We need a handle for tool drawers, 50,000 a year. Users wear work gloves, with fingers 18 mm thick, and hook them in from below. A stuck drawer gets 300 N.

Datum: the flat drawer front, and the handle's middle in height and length. Two M4 x 10 screws come through 3.2 mm of steel from inside, at ±160 mm and 7.5 mm up. Plastic caps close both ends. Each has two hexagonal pegs, 3.3 mm over the corners and 7 mm long, to be pressed in: one 3 mm out and 2.5 mm up, the other 21 mm out and 8.5 mm up.

It may stand out 35 mm and be 450 mm long. Hands are often oily, and the workshop can be damp.

One section along the whole length suits an extrusion, so I use 6063-T6, sawn to 360 mm. The alloy resists damp by itself.

The section is a hood, 25 mm high and 26 mm out, open below and behind. Its mouth is 21.5 mm, which takes an 18 mm finger. Walls are 2 mm. If only 80 mm of length shares the tug, the top wall sees 300 x 23.5 / 53.3 = 132 MPa, below the alloy's yield of about 170 MPa.

The screws enter 6.8 mm, so a 6 mm land behind gives them one and a half diameters of thread. It sits high, above the fingertips. Holes are drilled and tapped in a jig.

The cap pegs go into two 3 mm ports that run the full length. The pegs' corners crush as they enter. Each port has a 1.5 mm slit to the outside of its boss, so the extrusion die needs no closed hollow there. A fine groove runs along the top.

The model, in FreeCAD:

```python
"""Pull."""

import math

import FreeCAD as App
import Part
from FreeCAD import Vector

M4 = 4
PULL_L, PULL_H, PULL_REACH, PULL_BULGE, PULL_R = 360, 25, 26, 3, 3
BEAD_Y, BEAD_D = 19, 1.2  # the fine groove along the top
PULL_WALL, PULL_MOUTH = 2, 21.5  # the fingers go in between the drawer front and the lip
LAND_T, PULL_PITCH, SCREW_UP = 6, 320, 7.5  # the screws and their land lie high, above the fingertips
PORT_D, PORT_SLIT = 3, 1.5  # the caps' pegs are pressed into two ports
PORTS = [(-LAND_T / 2, 2.5), (-21, 8.5)]


def bar(points, mid):
    """A bar over the full length; its (y, z) profile is closed by an arc through mid."""
    corners = [Vector(-PULL_L / 2, y, z) for y, z in points]
    arc = Part.Arc(corners[-1], Vector(-PULL_L / 2, *mid), corners[0]).toShape()
    profile = Part.Wire(Part.makePolygon(corners).Edges + [arc])
    return Part.Face(profile).extrude(Vector(PULL_L, 0, 0))


def rod(d, y, z):
    """A round rod over the full length."""
    return Part.makeCylinder(d / 2, PULL_L, Vector(-PULL_L / 2, y, z), Vector(1, 0, 0))


def long_edges(shape):
    """The edges that run from end to end."""
    return [e for e in shape.Edges if abs(e.CenterOfMass.x) < 0.01]


def pull_outline():
    """The D shape of pull and caps; its flat back lies on the drawer front."""
    nose, top = PULL_BULGE - PULL_REACH, PULL_H / 2
    outline = bar([(nose, -top), (0, -top), (0, top), (nose, top)], (-PULL_REACH, 0))
    return outline.makeFillet(PULL_R, [e for e in long_edges(outline) if e.CenterOfMass.y < nose + 0.01])


def pull_hood():
    """A hood, open below and behind for the fingers, with a land for the screws and two ports for the caps."""
    outline = pull_outline()
    top = PULL_H / 2
    (back_y, back_z), (nose_y, nose_z) = PORTS

    mouth = Part.makeBox(PULL_L, PULL_MOUTH, PULL_H, Vector(-PULL_L / 2, -PULL_MOUTH, back_z - PULL_H))
    ends = [f for f in outline.Faces if abs(f.CenterOfMass.x) > PULL_L / 2 - 0.01]
    hood = outline.makeThickness(ends, -PULL_WALL, 1e-4).cut(mouth).removeSplitter()
    lip = [
        e
        for e in long_edges(hood)
        if abs(e.CenterOfMass.y + PULL_MOUTH) < 0.01 and e.CenterOfMass.z < 0
    ]
    hood = hood.makeFillet(PULL_WALL / 4, lip)

    screw_land = bar(
        [(0, back_z), (0, top), (-LAND_T, top), (-LAND_T, back_z)],
        (back_y, back_z - LAND_T / 2),
    )
    r = LAND_T / 2
    nose_land = bar(
        [
            (nose_y + r, nose_z),
            (nose_y + r, top),
            (-PULL_REACH - 1, top),
            (-PULL_REACH - 1, nose_z - r),
            (nose_y, nose_z - r),
        ],
        (nose_y + r * math.sqrt(0.5), nose_z - r * math.sqrt(0.5)),
    ).common(outline)
    hood = hood.fuse(screw_land).fuse(nose_land).removeSplitter()
    corner = Vector(0, -LAND_T, top - PULL_WALL)
    inner_edge = min(long_edges(hood), key=lambda e: e.CenterOfMass.distanceToPoint(corner))
    hood = hood.makeFillet(PULL_WALL, [inner_edge])

    ports = [rod(PORT_D, y, z) for y, z in PORTS]
    slits = [
        Part.makeBox(PULL_L, LAND_T / 2, PORT_SLIT, Vector(-PULL_L / 2, y, z - PORT_SLIT / 2))
        for y, z in PORTS
    ]
    bead = rod(BEAD_D, -BEAD_Y, top)
    for tool in ports + slits + [bead]:
        hood = hood.cut(tool)
    return hood


screws = [
    Part.makeCylinder(M4 / 2, LAND_T, Vector(s * PULL_PITCH / 2, 0, SCREW_UP), Vector(0, -1, 0))
    for s in (-1, 1)
]

result = pull_hood().cut(Part.makeCompound(screws)).removeSplitter()
Part.show(result)
```
